A robot's forearm has a belt drive on its right side. The cover keeps fingers and card dust out, and completes the arm's rounded shape.

Datum: the wrist axis where it meets the forearm's flat side face; x back along the arm.

- The face's outline is about 210 mm high and ends in a round about the axis. The cover must run on from it without a step.
- Pulleys: radius 40 at x = 0 and 33 at x = 328. With belt and screws they stand 44.5 above the face.
- A reducer, 170 across, stands 16 above the face at x = 0. Its grease nipple, at x = -79, reaches 27.
- The motor's plate lies on the face from x = 198 to 420, 146 high. With its screws it stands 21 above the face.
- An access window at x = 590 to 684, 96 high, must be covered too.
- Height over the face: 70 at most, as the arm passes between stacks.
- It comes off for belt service and may be knocked by cartons.
- 60 a year.

The shape curves both ways, which sheet can't follow, and 60 a year doesn't carry a large mould. So it is sand cast in A356, light and tough enough for knocks, with a 6 mm wall.

It reaches from x = 700, just behind the access window, round the front of the wrist axis. It is 60 mm high, so the inside clears the pulley screws. A long shallow recess, 5 deep, runs along the outside; the inside follows it, and 4.5 mm still remain over the screws.

Only the joint face and the screw holes are machined. Eleven M5 screws hold it: eight in pairs at x = 130, 270, 430 and 580, 90 either side of the middle, and three round the wrist end. Each sits on a 7 mm lug at the bottom of a recess that opens to the edge. A driver gets in straight, the screws stay short, and the recess draws cleanly from the sand.

The model, in build123d:

```python
"""Right side cover. Here x runs forward along the arm, with the wrist axis at x = 1280; the forearm's side face is y = -140, and the cover stands out from it toward -y."""

import math
from bisect import bisect
from collections import namedtuple
from functools import cache
from itertools import accumulate
from build123d import *

FOREARM = 1280  # along it to the wrist centre
PX = (1, 0, 0)
PY = (0, 1, 0)
NY = (0, -1, 0)
PZ = (0, 0, 1)
CLEARANCE = {3: 3.4, 4: 4.5, 5: 5.5, 6: 6.6, 8: 9, 10: 11, 12: 13.5, 16: 17.5, 20: 22}
COUNTERBORE = {3: 6.5, 4: 8, 5: 10, 6: 11, 8: 15, 10: 18, 12: 20, 16: 26, 20: 33}
DRAFT = 1.2
PRINT = 25
ON_TOP, BELOW = (Align.CENTER, Align.CENTER, Align.MIN), (Align.CENTER, Align.CENTER, Align.MAX)
Holes = namedtuple("Holes", "at out d depth kind size sink pitch through", defaults=(False,))
Seat = namedtuple("Seat", "at out d depth lead", defaults=(0,))
Pad = namedtuple("Pad", "at out corners stock", defaults=(12,))
Window = namedtuple("Window", "at out corners depth")
Rebate = namedtuple("Rebate", "at out inner d depth")


def clear(at, out, size, depth, sink=0):
    """Screw holes; at is where the heads bear, at the foot of a counterbore that is sink high."""
    return Holes(at, out, CLEARANCE[size], depth, "drill", size, sink, 0)


def polar(radius, angle):
    return radius * math.cos(math.radians(angle)), radius * math.sin(math.radians(angle))


def across(at, out):
    """The plane through at, square to an axis; sketches on it are in (x, y), (x, z) or (y, z)."""
    return Plane(at, *((PX, PZ) if out[2] else (PX, NY) if out[1] else (PY, PX)))


def spots(at, out, places):
    return [tuple(across(at, out).from_local_coords(p)) for p in places]


def grid(us, vs):
    return [(u, v) for u in us for v in vs]


def oblong(u0, u1, v0, v1, r):
    """The corner circles of a rounded rectangle."""
    return [(u0 + r, v0 + r, r), (u1 - r, v0 + r, r), (u1 - r, v1 - r, r), (u0 + r, v1 - r, r)]


def hull(corners, grow=0):
    """The face inside a band laid anticlockwise round the circles (u, v, radius)."""
    circles = [(Vector(u, v), r + grow) for u, v, r in corners]
    if len(circles) == 1:
        return Face(Wire.make_circle(circles[0][1], Plane(circles[0][0])))
    pairs = list(zip(circles, circles[1:] + circles[:1]))
    normals = [math.degrees(math.atan2((q - p).Y, (q - p).X) - math.acos((r - s) / (q - p).length)) for (p, r), (q, s) in pairs]
    edges = []
    for k, ((p, r), (q, s)) in enumerate(pairs):
        wrap = (normals[k] - normals[k - 1]) % 360
        edges.append(Edge.make_three_point_arc(*(p + Vector(polar(r, normals[k] - wrap * part)) for part in (1, 0.5, 0))))
        edges.append(Edge.make_line(p + Vector(polar(r, normals[k])), q + Vector(polar(s, normals[k]))))
    return Face(Wire(edges))


def broken(outline):
    """The outline with each corner (u, v, chamfer) broken."""
    points = []
    for k, (u, v, *size) in enumerate(outline):
        if size and size[0]:
            for a, b, *_ in (outline[k - 1], outline[(k + 1) % len(outline)]):
                part = size[0] / math.hypot(a - u, b - v)
                points.append((u + (a - u) * part, v + (b - v) * part))
        else:
            points.append((u, v))
    return points


def polygon(outline):
    return Face(Wire.make_polygon(broken(outline)))


def turn(outline, at=(0, 0, 0), out=PZ, mode=Mode.ADD):
    """Revolves an outline of (radius, height) about the axis out."""
    plane = Plane(at, z_dir=out)
    revolve(Plane(at, plane.x_dir, -plane.y_dir) * polygon(outline), Axis(at, out), mode=mode)


def sleeve(bore, outside, z0, z1, lead=0):
    """The outline of a plain ring."""
    return [(bore / 2, z0, lead), (outside / 2, z0, lead), (outside / 2, z1, lead), (bore / 2, z1, lead)]


def prism(face, at, out, length, mode=Mode.ADD):
    extrude(across(at, out) * face, length, dir=out, mode=mode)


def drafted(corners, at, out, length, edge=0, draft=DRAFT):
    """A cast boss that tapers away from the plane through at, with its far edge rounded."""
    foot = across(at, out) * hull(corners)
    boss = Solid.extrude_taper(foot if foot.normal_at().dot(Vector(out)) > 0 else -foot, Vector(out) * length, draft)
    return boss.fillet(edge, boss.faces().sort_by(Axis(at, out))[-1].edges()) if edge else boss


def machine(features):
    """Cuts faces, windows, seats and holes into the part that is being built."""
    for f in features:
        if isinstance(f, Pad):
            prism(hull(f.corners), f.at, f.out, f.stock, Mode.SUBTRACT)
        elif isinstance(f, Window):
            prism(hull(f.corners), f.at, f.out, -f.depth, Mode.SUBTRACT)
        elif isinstance(f, Rebate):
            turn(sleeve(f.inner, f.d, -f.depth, 0), f.at, f.out, Mode.SUBTRACT)
        elif isinstance(f, Seat):
            r = f.d / 2
            turn([(0, 0), *([(r + f.lead, 0), (r, -f.lead)] if f.lead else [(r, 0)]), (r, -f.depth), (0, -f.depth)], f.at, f.out, Mode.SUBTRACT)
        else:
            with Locations(*(Plane(p, z_dir=f.out) for p in f.at)):
                Cylinder(f.d / 2, f.depth + 3 * f.pitch, align=BELOW, mode=Mode.SUBTRACT)
                if f.kind == "tap":
                    Cylinder(f.size / 2, f.depth, align=BELOW, mode=Mode.SUBTRACT)
                if f.sink:
                    Cylinder(COUNTERBORE[f.size] / 2, f.sink, align=ON_TOP, mode=Mode.SUBTRACT)


def section(x, y0, y1, z0, z1, n, mid, skew, slope):
    """The two halves of a full oval across x, widest at height mid; skew makes it taller on its y0 side, slope is the draft."""
    y, half, edges = (y0 + y1) / 2, (y1 - y0) / 2, []
    for high in (z1 - mid, z0 - mid):
        lean = min(slope * abs(high), 0.6 * half)
        turns = [k * math.pi / 400 for k in range(401)]
        rise = [abs(math.sin(t)) ** (2 / n) if 0 < k < 400 else 0 for k, t in enumerate(turns)]
        wide = [math.copysign(abs(math.cos(t)) ** (2 / n), math.cos(t)) for t in turns]
        fine = [Vector(x, y + (half - lean * r) * w, mid + high * r * (1 - skew * w)) for w, r in zip(wide, rise)]
        run = [0, *accumulate((b - a).length for a, b in zip(fine, fine[1:]))]
        stops = [(bisect(run, s := run[-1] * k / 16) - 1, s) for k in range(1, 16)]
        points = [fine[0], *(fine[i] + (fine[i + 1] - fine[i]) * ((s - run[i]) / (run[i + 1] - run[i])) for i, s in stops), fine[-1]]
        ways = [Vector(0, -lean, way * high).normalized() * (run[-1] / 16) for way in (1, -1)]
        edges.append(Edge.make_spline(points, ways, parameters=list(range(17)), scale=False))
    return edges


def even(rows, count=24):
    """Rows at even steps, on curves that pass through the given ones and never overshoot them."""
    steps = [math.hypot(b[0] - a[0], max(abs(v - u) for u, v in zip(a[1:5], b[1:5]))) for a, b in zip(rows, rows[1:])]
    rates = [[(v - u) / h for u, v in zip(a, b)] for a, b, h in zip(rows, rows[1:], steps)]
    slopes = [rates[0], *([2 * p * q / (p + q) if p * q > 0 else 0 for p, q in zip(a, b)] for a, b in zip(rates, rates[1:])), rates[-1]]
    out = []
    for i in range(count):
        s, k = i * sum(steps) / (count - 1), 0
        while k < len(steps) - 1 and s > steps[k]:
            s, k = s - steps[k], k + 1
        t, h = s / steps[k], steps[k]
        out.append([(1 + 2 * t) * (1 - t) ** 2 * a + t * (1 - t) ** 2 * h * p + t * t * (3 - 2 * t) * b + t * t * (t - 1) * h * q
                    for a, b, p, q in zip(rows[k], rows[k + 1], slopes[k], slopes[k + 1])])
    return out


def inside(rows, wall):
    """The rows of the room within a wall."""
    near = [(rows[max(k - 1, 0)], rows[min(k + 1, len(rows) - 1)]) for k in range(len(rows))]
    return [(r[0], *(r[i] + wall * math.hypot(1, (b[i] - a[i]) / (b[0] - a[0])) * (1 if i % 2 else -1) for i in range(1, 5)), *r[5:]) for r, (a, b) in zip(rows, near)]


def skin(rows, at=Plane.XY, draft=1.5):
    """A smooth body along x through rows of (x, y0, y1, z0, z1, fullness, widest height, skew)."""
    return Solid.make_loft([at * Wire(section(*r, math.tan(math.radians(draft)))) for r in even(rows)])


def machined(casting, cuts, *cores):
    """A casting, less its cores, with its faces, seats and holes."""
    with BuildPart() as part:
        add(casting)
        for core in cores:
            add(core, mode=Mode.SUBTRACT)
        machine(cuts)
    return part.part


FOREARM_X = 515
SIDE_Y = 140
COVER_X = 580
FOREARM_ROWS = [(x, -wide, wide, -high, high, n, 0, skew) for x, wide, high, n, skew in
                ((FOREARM_X - 8, 112, 113, 2, 0), (560, 136, 111, 2.6, 0), (650, 182, 109, 4.2, 0), (730, 200, 108, 5, 0), (1000, 200, 108, 5, 0), (1130, 200, 103, 5, 0.12), (1230, 200, 98, 5, 0.23), (FOREARM, 200, 98, 5, 0.23))]
COVER_WALL = 6
COVER_LUG = 7
FLUTE, FLUTE_Y = [(770, 0, 14), (FOREARM - 10, 0, 32)], 195  # a long shallow recess in each side cover, and its floor
COVER_SCREWS = {-1: [*grid((700, 850, 1010, 1150), (-90, 90)), (FOREARM, -101), (FOREARM, 101), (FOREARM + 101, 0)],
                1: [*grid((700, 850, 1010), (-90, 90)), (1150, -72), (1150, 72), (FOREARM, -64), (FOREARM, 64), (FOREARM + 64, 0)]}


@cache
def forearm_skin(wall=0):
    """The forearm with its covers; it ends round the wrist axis."""
    rows = inside(FOREARM_ROWS, wall)
    upper = section(*rows[-1], math.tan(math.radians(1.5)))[0]
    with BuildPart() as body:
        add(skin(rows))
        revolve(Face(Wire([upper, Edge.make_line(upper @ 1, upper @ 0)])), Axis((FOREARM, 0, 0), PY), 180)
    return body.part


def cover_screws(side):
    return clear(spots((0, side * (SIDE_Y + COVER_LUG), 0), (0, side, 0), COVER_SCREWS[side]), (0, side, 0), 5, COVER_LUG, 2)


def scallops(side, y, wall):
    """The recesses for a cover's screws, which open toward its edge."""
    ways = [(u, v, Vector(max(u - FOREARM, 0), v).normalized() * 26) for u, v in COVER_SCREWS[side]]
    return [drafted([(u, v, 6.5 + wall), (u + way.X, v + way.Y, 14 + wall)], (0, side * y, 0), (0, side, 0), 80, draft=-DRAFT) for u, v, way in ways]


def flute(side, wall):
    return drafted([(u, v, r + wall / 2) for u, v, r in FLUTE], (0, side * (FLUTE_Y - wall), 0), (0, side, 0), 15, draft=-45)


def cover_cuts(side):
    return [Pad((0, side * SIDE_Y, 0), (0, -side, 0), oblong(COVER_X - 10, FOREARM + 125, -125, 125, 10)), cover_screws(side)]


def cover_casting(side):
    with BuildPart() as casting:
        add(forearm_skin())
        add(drafted(oblong(COVER_X, FOREARM + 200, -150, 150, 10), (0, side * (SIDE_Y - 2), 0), (0, side, 0), 80), mode=Mode.INTERSECT)
        add([*scallops(side, SIDE_Y + COVER_LUG + 1.5, 0), flute(side, 0)], mode=Mode.SUBTRACT)
    return casting.part


def cover_core(side):
    parting = (0, side * (SIDE_Y - 2), 0)
    with BuildPart() as core:
        add(forearm_skin(COVER_WALL))
        add(drafted(oblong(COVER_X + COVER_WALL, FOREARM + 200, -150, 150, 10), parting, (0, side, 0), 80), mode=Mode.INTERSECT)
        add([*scallops(side, SIDE_Y - 8, COVER_WALL - 1), flute(side, COVER_WALL)], mode=Mode.SUBTRACT)
        add(drafted(oblong(COVER_X + 70, FOREARM + 20, -40, 40, 20), parting, (0, -side, 0), PRINT))
    return core.part


side = -1

result = machined(cover_casting(side), cover_cuts(side), cover_core(side))
```
